On each side of a quadcopter the front and rear motor arms are held only at the body, so they can swing toward or away from each other. This part links them about halfway out.

It lies on top of both arms, which are level and 6 mm thick. M3 screws pass through it and the arms on one straight line, at 0 and 8 mm in the front arm and at 135 and 143 mm in the rear arm.

The motor's peak torque of 0.42 N m, taken at a 72 mm lever, puts about 6 N along it, in push or pull. The propellers turn well above. It sees knocks, dust and wet grass. We need 4,000 a year.

A straight link between four holes in one plane is a strip, so it is routed from 3 mm phenolic laminate.

Push is the case to check, because a thin strip buckles before it crushes. Between the inner holes it is 127 mm long and 6.5 x 3 mm in section, with a second moment of 14.6 mm⁴. With about 7.9 GPa, and counted as pinned, it buckles at π² x 7,900 x 14.6 / 127² = 71 N. The load is 6 N.

The ends widen to 8 mm, which leaves 2.4 mm of laminate beside each 3.2 mm hole. From there the edges taper straight for about 9 mm and run into the narrow middle on short arcs of 10 mm radius, so there is no sharp step where a knock could start a crack. The strip is the same at both ends and on both faces, so one piece fits either side.

CAD program (OpenSCAD, mm):

```openscad
// Brace.

$fn = 96;

BRACE_T = 3;
M3_CLEAR = 3.2;
BRACE_SPAN = 143;
BRACE_PITCH = 8;
BRACE_W = 6.5;
BRACE_END_R = 4;
BRACE_NECK = 10;
BRACE_HOLES = [0, BRACE_PITCH, BRACE_SPAN - BRACE_PITCH, BRACE_SPAN];

eps = 0.01;

// Direction of the common tangent from circle a to circle b.
function heading(a, b) =
    atan2(b.y - a.y, b.x - a.x) + asin((a[2] - b[2]) / norm([b.x - a.x, b.y - a.y]));

// Points along the arc of circle c, between the headings h0 and h1.
function arc(c, h0, h1) =
    let (
        side = sign(c[2]),
        turn = side * ((side * (h1 - h0) + 720) % 360),
        steps = max(1, ceil(abs(turn) * $fn / 360))
    )
    [for (i = [0 : steps])
        let (h = h0 + turn * i / steps)
        [c.x + c[2] * sin(h), c.y - c[2] * cos(h)]];

// A face bounded by arcs and their common tangents: [x, y, radius] anticlockwise,
// the radius negative where the edge is hollow.
module belt(circles) {
    n = len(circles);
    polygon([
        for (i = [0 : n - 1])
            let (
                before = circles[(i + n - 1) % n],
                c = circles[i],
                after = circles[(i + 1) % n]
            )
            each arc(c, heading(before, c), heading(c, after))
    ]);
}

// The outline whose right half, from nose to tail, is given.
module mirrored(half) {
    belt(concat(half, [
        for (i = [len(half) - 1 : -1 : 0])
            if (half[i].x != 0) [-half[i].x, half[i].y, half[i][2]]
    ]));
}

waist = BRACE_W / 2 + BRACE_NECK;

module outline() {
    mirrored([
        [0, BRACE_HOLES[0], BRACE_END_R],
        [BRACE_END_R / 2, BRACE_HOLES[1], BRACE_END_R / 2],
        [waist, BRACE_HOLES[1] + BRACE_NECK, -BRACE_NECK],
        [waist, BRACE_HOLES[2] - BRACE_NECK, -BRACE_NECK],
        [BRACE_END_R / 2, BRACE_HOLES[2], BRACE_END_R / 2],
        [0, BRACE_HOLES[3], BRACE_END_R]
    ]);
}

difference() {
    linear_extrude(BRACE_T) outline();
    for (y = BRACE_HOLES)
        translate([0, y, -eps])
            cylinder(d = M3_CLEAR, h = BRACE_T + 2 * eps);
}
```
